The body of a motherboard memory socket guides and seats a module 1.3 to 1.5 mm thick, within 142 × 6.5 mm. From the slot's centre on the board's face, x along the slot, it takes the module in a 133.75 × 1.58 mm slot, floor 2.4 mm up at most, with a key at x −5.575 for a 1.5 mm notch; 144 pairs of 0.25 mm contacts, 0.85 mm apart from x −63.325 to −7.225 and −1.275 to 63.325, their posts at y ±1.68 to ±1.98 and springs up to 5.5 mm high; 0.4 mm board locks at x −69.42, −6.02 and 69.42; and 2.8 mm levers with a 0.26 mm detent bump on each side, 10.65 mm up, on 1.6 mm stubs 4.86 mm across their ends at x ±69.1, 6.7 mm up, each swinging 34° and pulling up with 45 N through a heel 1.43 mm up. The seat bears 107 N, soldering reaches 260 °C, and 5 million are made a year.

Soldering at 260 °C and thin sections point to PPS with 40% glass, which melts at about 280 °C. Five million a year justify a mould, and a straight pull keeps it simple: the slot and lever pockets open upward, and the contact rooms, lock slits and leg rooms open downward.

Contact rooms 0.44 mm wide leave ribs of 0.41 mm. A spine 0.86 mm wide between the rows keeps the ribs short, so that they fill. Each post gets its own blind slit with a tapered mouth, and 0.8 mm of side wall outside it.

The levers need round seats in the tower walls. A channel from above and one from below meet there, so no side slide is needed. Because these seats hold the stubs only lightly, a ledge 1.5 mm over the board takes the heel's 45 N. It thickens outward from 0.25 mm at its tip. Columns 14.1 mm high guide the module's ends, and standoffs 0.8 mm high leave room for solder.

The part in FreeCAD (millimetres):

```python
"""Housing."""

import FreeCAD as App
import Part
from FreeCAD import Vector
from math import cos, radians, sin, tan

DRAFT = 0.5
SLOT_L, SLOT_W, SEAT_Z = 133.75, 1.58, 2.3  # the standard's seat is 2.4 high at most
KEY_X, KEY_W, KEY_TOP, KEY_CHAMFER = -5.575, 1.35, 5.8, 0.3
MOUTH, FUNNEL = 0.2, 0.5  # lead-ins of the slot and of the guide grooves
PITCH, END_PIN_X, LONG_FIELD, SHORT_FIELD = 0.85, 63.325, 77, 67
PIN_X = [END_PIN_X - i * PITCH for i in range(LONG_FIELD)] + [i * PITCH - END_PIN_X for i in range(SHORT_FIELD)]
LOCK_END_X, LOCK_SHORT_SPAN = 69.42, 63.4  # board holes of 2.45, 63.4 and 75.44 apart
LOCK_X = [-LOCK_END_X, LOCK_SHORT_SPAN - LOCK_END_X, LOCK_END_X]
UNDER_Z, BAR_TOP, BAR_W = 0.8, 6.0, 5.6
TOWER_W, BASE_IN, BLEND, END_X, WALL_TOP = 6.5, 63.9, 0.3, 71.0, 11.1
COLUMN_IN, COLUMN_OUT, COLUMN_TOP, COLUMN_CHAMFER = 65.0, 67.8, 14.1, 0.5
STANDOFF_IN, STANDOFF_OUT, STANDOFF_RAMP, STANDOFF_W = 64.5, 66.8, 1.2, 1.5
MID_STANDOFF_X, MID_STANDOFF_L, MID_STANDOFF_W = -3.9, 3.4, 3.6
RIB_X = 66.1  # the guide groove narrows here to the slot's width, and steadies the module
POCKET_W, FLOOR_Z, FLOOR_R = 2.9, 2.5, 0.7
LEDGE_X, LEDGE_Z, LEDGE_TIP, LEDGE_DEPTH, LEDGE_RAMP = 68.25, 1.5, 0.25, 0.7, 43  # the shut latch's heel hooks under it
ROOM_IN, ROOM_W, ROOF_END, END_WALL_Z = 64.05, 3.3, 64.9, 11.6  # room for the latch's leg
CHIMNEY = [(65.9, 8.7), (65.7, 5.4)]  # the leg comes down here when the latch is fitted
SPLIT_W = 0.8  # parts the groove's end wall, so that the tower's halves can spring
PIVOT_X, PIVOT_Z, BORE_D = 69.1, 6.7, 1.8
BORE_Y = 2.3  # where the inner and the outer channel of a pivot bore meet
CHANNEL_LEAN = 3  # the mould's halves shut on each other along the outer channel's edges
PASSAGE_W, PASSAGE_BACK, SPINE_W, LIP_Y, LIP_Z = 0.44, 1.47, 0.86, 1.05, 5.6  # leaves shallow ribs that fill from the side wall and the spine
POST_MOUTH, PLAY = 0.06, 0.01  # lead-in and side play of a post's slit
STRIP_T = 0.25
EDGE_R = 0.1
POST_IN, POST_OUT, POST_TOP, POST_LEAD = 1.68, 1.98, 2.5, 0.3
SWING = 34
LEG_IN = -2.6
LOCK_T = 0.4
TANG_W = 3.0
TANG_UPPER_W = 2.7
TANG_STEP_Z = 1.5
TANG_TOP = 2.0
TANG_STEPS = [(TANG_W, UNDER_Z, TANG_STEP_Z), (TANG_UPPER_W, TANG_STEP_Z, TANG_TOP)]

ORIGIN = Vector(0, 0, 0)
X_AXIS, Y_AXIS, Z_AXIS = Vector(1, 0, 0), Vector(0, 1, 0), Vector(0, 0, 1)


def drift(z):
    """How far the draft, which starts at the underside, has moved an upright face at height z."""
    return (z - UNDER_Z) * tan(radians(DRAFT))


def polygon_face(points):
    """A flat face with the given corners."""
    return Part.Face(Part.makePolygon(points + [points[0]]))


def slab(points, y, depth):
    """An XZ profile, extruded from y to y + depth."""
    return polygon_face([Vector(x, y, z) for x, z in points]).extrude(Vector(0, depth, 0))


def wedge(width, way):
    """A long wedge, width wide at the underside. It narrows upward if way is 1, and widens if way is -1."""
    low, high = -1, COLUMN_TOP + 1
    foot, top = width / 2 - way * drift(low), width / 2 - way * drift(high)
    corners = [(-foot, low), (foot, low), (top, high), (-top, high)]
    return polygon_face([Vector(-2 * END_X, y, z) for y, z in corners]).extrude(Vector(4 * END_X, 0, 0))


def prism(points, width, way):
    """An XZ profile, extruded to both sides and drafted on its sides."""
    return slab(points, -TOWER_W, 2 * TOWER_W).common(wedge(width, way))


def flare(length, width, foot, height, angle):
    """A block on a rectangle at the height foot, with all four sides leaning outward, or inward if angle is negative."""
    spread = 2 * abs(height) * tan(radians(angle))
    sections = []
    for x, y, z in (
        (length / 2, width / 2, foot),
        ((length + spread) / 2, (width + spread) / 2, foot + height),
    ):
        sections.append(Part.makePolygon(
            [Vector(-x, -y, z), Vector(x, -y, z), Vector(x, y, z), Vector(-x, y, z), Vector(-x, -y, z)]
        ))
    return Part.makeLoft(sections, True)


def card_slot():
    """The slot and its guide grooves in the columns, with their lead-ins."""
    flares = []
    for length, level in ((2 * RIB_X, (SEAT_Z + BAR_TOP) / 2), (SLOT_L, END_WALL_Z)):
        growth = 2 * (SEAT_Z - level) * tan(radians(DRAFT))
        flares.append(flare(length + growth, SLOT_W + growth, SEAT_Z, COLUMN_TOP, DRAFT))
    flares.append(flare(2 * COLUMN_OUT, SPLIT_W, END_WALL_Z, COLUMN_TOP - END_WALL_Z, DRAFT))
    for top, length, lead in ((BAR_TOP, 2 * ROOM_IN, MOUTH), (COLUMN_TOP, SLOT_L, FUNNEL)):
        flares.append(flare(length, SLOT_W, top - lead, 1.5 * lead, 45))
    return flares[0].multiFuse(flares[1:]).removeSplitter()


def bore_channels(to_z, lean):
    """Channels from the pivot to to_z. An inner one upward and an outer one downward leave a round bore in each wall."""
    radius = BORE_D / 2
    flare_x = radius + abs(to_z - PIVOT_Z) * tan(radians(lean))
    upward = to_z > PIVOT_Z
    start = Vector(PIVOT_X - radius, -TOWER_W, PIVOT_Z)
    end = Vector(PIVOT_X + radius, -TOWER_W, PIVOT_Z)
    middle = Vector(PIVOT_X, -TOWER_W, PIVOT_Z - radius if upward else PIVOT_Z + radius)
    sides = Part.makePolygon(
        [start, Vector(PIVOT_X - flare_x, -TOWER_W, to_z), Vector(PIVOT_X + flare_x, -TOWER_W, to_z), end]
    )
    outline = Part.Wire(sides.Edges + [Part.Arc(end, middle, start).toShape()])
    channels = Part.Face(outline).extrude(Vector(0, 2 * TOWER_W, 0))
    inner = wedge(2 * (BORE_Y - drift(PIVOT_Z)), -1)
    return channels.common(inner) if upward else channels.cut(inner)


def latch_pocket():
    """Open to the top and to the end. Its channels lead the stubs in, and then hold the detent bumps."""
    run = END_X - LEDGE_X
    ramp_z = LEDGE_Z + LEDGE_TIP
    back_top = (COLUMN_OUT - drift(COLUMN_TOP), COLUMN_TOP)
    ramp = prism(
        [(COLUMN_OUT - drift(ramp_z), ramp_z), (LEDGE_X, ramp_z), (END_X, ramp_z + run * tan(radians(LEDGE_RAMP))),
         (END_X, COLUMN_TOP), back_top],
        POCKET_W, -1,
    )
    pocket = prism(
        [(COLUMN_OUT - drift(FLOOR_Z), FLOOR_Z), (END_X, FLOOR_Z), (END_X, COLUMN_TOP), back_top],
        POCKET_W, -1,
    )
    floor_edges = [
        edge for edge in pocket.Edges
        if edge.CenterOfMass.z < FLOOR_Z + 0.01 and abs(edge.CenterOfMass.y) > POCKET_W / 4
    ]
    pocket = pocket.makeFillet(FLOOR_R, floor_edges)
    return pocket.multiFuse([ramp, bore_channels(COLUMN_TOP, DRAFT)]).removeSplitter()


def leg_room():
    """Open to the underside. The open latch's leg lands flat on its sloping roof."""

    def roof(x):
        return PIVOT_Z + ((x - PIVOT_X) * cos(radians(SWING)) - LEG_IN) / sin(radians(SWING))

    # The drafted inner wall meets the roof here
    corner_z = UNDER_Z + (roof(ROOM_IN) - UNDER_Z) / (1 - tan(radians(DRAFT)) / tan(radians(SWING)))
    ledge_end = LEDGE_X + LEDGE_DEPTH
    room = prism(
        [(ROOM_IN + drift(0), 0), (ledge_end - drift(0), 0), (ledge_end - drift(LEDGE_Z), LEDGE_Z), (LEDGE_X, LEDGE_Z),
         (COLUMN_OUT, END_WALL_Z), (SLOT_L / 2, END_WALL_Z), *CHIMNEY,
         (ROOF_END, roof(ROOF_END)), (ROOM_IN + drift(corner_z), corner_z)],
        ROOM_W, 1,
    )
    return room.fuse(bore_channels(0, CHANNEL_LEAN))


def passage():
    """One contact's rooms: one for its beam, open to the card slot and, behind a lip, to the top; and a blind slit for its post."""
    edge = [(STRIP_T / 2 + POST_MOUTH, UNDER_Z), ((STRIP_T + PLAY) / 2, UNDER_Z + POST_LEAD), ((STRIP_T + PLAY) / 2, POST_TOP + EDGE_R)]
    room = prism(
        [(SPINE_W / 2, UNDER_Z), (PASSAGE_BACK, UNDER_Z), (PASSAGE_BACK - drift(BAR_TOP), BAR_TOP),
         (LIP_Y + drift(BAR_TOP), BAR_TOP), (LIP_Y + drift(LIP_Z), LIP_Z), (SPINE_W / 2 + drift(LIP_Z), LIP_Z)],
        PASSAGE_W, 1,
    ).rotated(ORIGIN, Z_AXIS, 90)
    slit = slab(edge + [(-x, z) for x, z in reversed(edge)], POST_IN, POST_OUT - POST_IN)
    return room.fuse(slit)


def lock_slit():
    """Stepped like the tang, so that each pair of barbs cuts its own track."""
    lower, upper = [
        Part.makeBox(LOCK_T, width, top - foot, Vector(-LOCK_T / 2, -width / 2, foot))
        for width, foot, top in TANG_STEPS
    ]
    return lower.fuse(upper).removeSplitter()


# Bar and towers
bar = prism([(-COLUMN_IN, UNDER_Z), (COLUMN_IN, UNDER_Z), (COLUMN_IN, BAR_TOP), (-COLUMN_IN, BAR_TOP)], BAR_W, 1)
tower = prism(
    [(BASE_IN, UNDER_Z), (END_X, UNDER_Z), (END_X - drift(WALL_TOP), WALL_TOP), (COLUMN_OUT - drift(WALL_TOP), WALL_TOP),
     (COLUMN_OUT - drift(COLUMN_TOP), COLUMN_TOP), (COLUMN_IN + drift(COLUMN_TOP), COLUMN_TOP),
     (COLUMN_IN + drift(BAR_TOP), BAR_TOP), (BASE_IN + drift(BAR_TOP), BAR_TOP)],
    TOWER_W, 1,
)
housing = bar.multiFuse([tower, tower.mirror(ORIGIN, X_AXIS)]).removeSplitter()
for x, size in ((BASE_IN, BLEND), (COLUMN_IN, COLUMN_CHAMFER)):
    upright_edges = [
        edge for edge in housing.Edges
        if abs(abs(edge.CenterOfMass.x) - x) < 0.1 and abs(edge.CenterOfMass.y) > TOWER_W / 2 - 0.1
    ]
    housing = housing.makeChamfer(size, upright_edges)
top_edges = [
    edge for edge in housing.Edges
    if edge.CenterOfMass.z > COLUMN_TOP - 0.01
    and abs(edge.CenterOfMass.x) < RIB_X
    and abs(edge.CenterOfMass.y) < 0.01
]
housing = housing.makeChamfer(COLUMN_CHAMFER, top_edges)

# Standoffs
standoffs = []
for y in (-TOWER_W / 2, TOWER_W / 2 - STANDOFF_W):
    standoff = slab(
        [(BASE_IN + BLEND, UNDER_Z), (STANDOFF_IN, 0), (STANDOFF_OUT, 0), (STANDOFF_OUT + STANDOFF_RAMP, UNDER_Z)],
        y, STANDOFF_W,
    )
    standoffs += [standoff, standoff.mirror(ORIGIN, X_AXIS)]
standoffs.append(
    flare(MID_STANDOFF_L, MID_STANDOFF_W, UNDER_Z, -UNDER_Z, -10).translated(Vector(MID_STANDOFF_X, 0, 0))
)
housing = housing.multiFuse(standoffs)

# Slot and key
housing = housing.cut(card_slot())
key_h = KEY_TOP - SEAT_Z
key_top_w = KEY_W - 2 * key_h * tan(radians(DRAFT))
key = slab(
    [(KEY_X - KEY_W / 2, SEAT_Z), (KEY_X + KEY_W / 2, SEAT_Z),
     (KEY_X + key_top_w / 2, KEY_TOP), (KEY_X - key_top_w / 2, KEY_TOP)],
    -SLOT_W, 2 * SLOT_W,
)
key_edges = [
    edge for edge in key.Edges
    if edge.CenterOfMass.z > KEY_TOP - 0.01 and abs(edge.CenterOfMass.y) < 0.01
]
housing = housing.fuse(key.makeChamfer(KEY_CHAMFER, key_edges))

# Rooms for latches, board locks and contacts
for room in (latch_pocket(), leg_room()):
    housing = housing.cut(room).cut(room.mirror(ORIGIN, X_AXIS))
for x in LOCK_X:
    housing = housing.cut(lock_slit().translated(Vector(x, 0, 0)))
housing = housing.removeSplitter()
contact = passage()
pair = contact.fuse(contact.mirror(ORIGIN, Y_AXIS))
housing = housing.cut(Part.makeCompound([pair.translated(Vector(x, 0, 0)) for x in PIN_X]))

result = housing
Part.show(result)
```
